A refrigerator's foamed body needs its rear closed, 3,000 times a year. Foam is injected through this piece, and pipes and wires pass through it. x from the middle, z from the floor, seen in the cabinet's own axes.

- Flanges to rivet to, with 3 mm rivets: sides at x = ±332, z = 470, 960, 1,450 and 1,940; floor pan at z = 454 and roof at z = 1,986, each at x = -250, 0 and 250.
- The body's underside is at z = 438, its roof's underside at 1,998.4, its outer sides at x = ±343 with rounded corners.
- Pipe and wire ports: 26 mm at (190, 1,748) and (152, 1,890); 12 mm at (190, 1,836); 13.4 mm at (120, 1,650); a 12 mm grommet at (152, 1,935).
- A removable pipe cover hides x = 96 to 214, z = 370 to 1,970. It is held by M4 screws at x = 85 and 225, z = 480, 1,140, 1,200 and 1,860.
- The rear faces a wall, in warm exhaust air.

All the flanges lie in one plane, so the back can be a flat laser-cut sheet with no folds. It faces a wall, and 0.8 mm galvanised DX51D is sufficient.

It is 680 mm wide, which keeps its cut edges 3 mm inside the body's rounded corners. The top edge stops 1 mm under the roof's underside. Fourteen 3.1 mm holes take the rivets all round, so the sheet is located on every edge. The rivets can't keep it flat while the foam rises: a pressure of only 10 kPa puts 10.6 kN on it, about 760 N a rivet, and would bulge its middle by some 8 mm. The foaming fixture must therefore back the sheet with a flat plate until the foam has set. The plate needs openings for the foam's injection hole and for the grommet with its wires, and recesses for the rivet heads.

The foam goes in through a 30 mm hole at x = 152, z = 1,105. That is near mid-height, and the pipe cover hides it afterwards. The cover's eight screws get 6 mm holes for M4 rivet nuts, since the foam closes off the inner side.

CAD program (FreeCAD, mm):

```python
"""Back."""

import FreeCAD as App
import Part
from FreeCAD import Vector

HALF = 343
HEIGHT = 2000
T = 0.8
RIVET_HOLE = 3.1
GROMMET_HOLE = 12
NUT_D = 6
ROOF = HEIGHT - 2 * T
UNDER = 438
SEAM = 332
EDGE = HALF - 3  # cut edges lie back from the rounded corners
BACK_RIVETS = [(x, z) for x in (SEAM, -SEAM) for z in (470, 960, 1450, 1940)]
LOW_RIVETS = [(x, UNDER + 16) for x in (-250, 0, 250)]
HIGH_RIVETS = [(x, HEIGHT - 14) for x, _ in LOW_RIVETS]
PIPE_COVER_X = 155
PIPE_COVER_Z = 1170
PIPE_COVER_HOLES = [(x, z) for x in (-70, 70) for z in (30, 690)]
PIPE_COVER_SCREWS = [(PIPE_COVER_X + x, PIPE_COVER_Z + s * z) for s in (1, -1) for x, z in PIPE_COVER_HOLES]
CEILING = HEIGHT - 51
DOOR_Z = 1105
TUBE_PITCH = 25
COIL_H = 214
TUBE_Z = 7.5 * TUBE_PITCH / 2
EVAPORATOR_Z = CEILING - COIL_H / 2
LINE_X = 190
VAPOUR_Z = EVAPORATOR_Z - TUBE_Z
INJECTION_Z = EVAPORATOR_Z + TUBE_Z - 100  # height of the port for the refrigerant's capillary tube, not for the foam
DRAIN_X = 120
DRAIN_Z = 1650
HARNESS_X, HARNESS_Z, BURIED_Z = 152, 1890, 1935
PORTS = [(26, (LINE_X, VAPOUR_Z)), (26, (HARNESS_X, HARNESS_Z)), (12, (LINE_X, INJECTION_Z)),
         (13.4, (DRAIN_X, DRAIN_Z))]  # the last squeezes the hose's wall 13 %; the others are sealed after brazing

holes = [(RIVET_HOLE, p) for p in BACK_RIVETS + LOW_RIVETS + HIGH_RIVETS]
holes += [(NUT_D, p) for p in PIPE_COVER_SCREWS]
holes.append((GROMMET_HOLE, (HARNESS_X, BURIED_Z)))
holes.append((30, (HARNESS_X, DOOR_Z)))  # foam is injected here; the foil patch over it is left off
holes += PORTS

plate = Part.makeBox(2 * EDGE, T, ROOF - 1 - UNDER, Vector(-EDGE, 0, UNDER))
result = plate.cut([Part.makeCylinder(d / 2, T + 2, Vector(x, -1, z), Vector(0, 1, 0)) for d, (x, z) in holes])
Part.show(result)
```
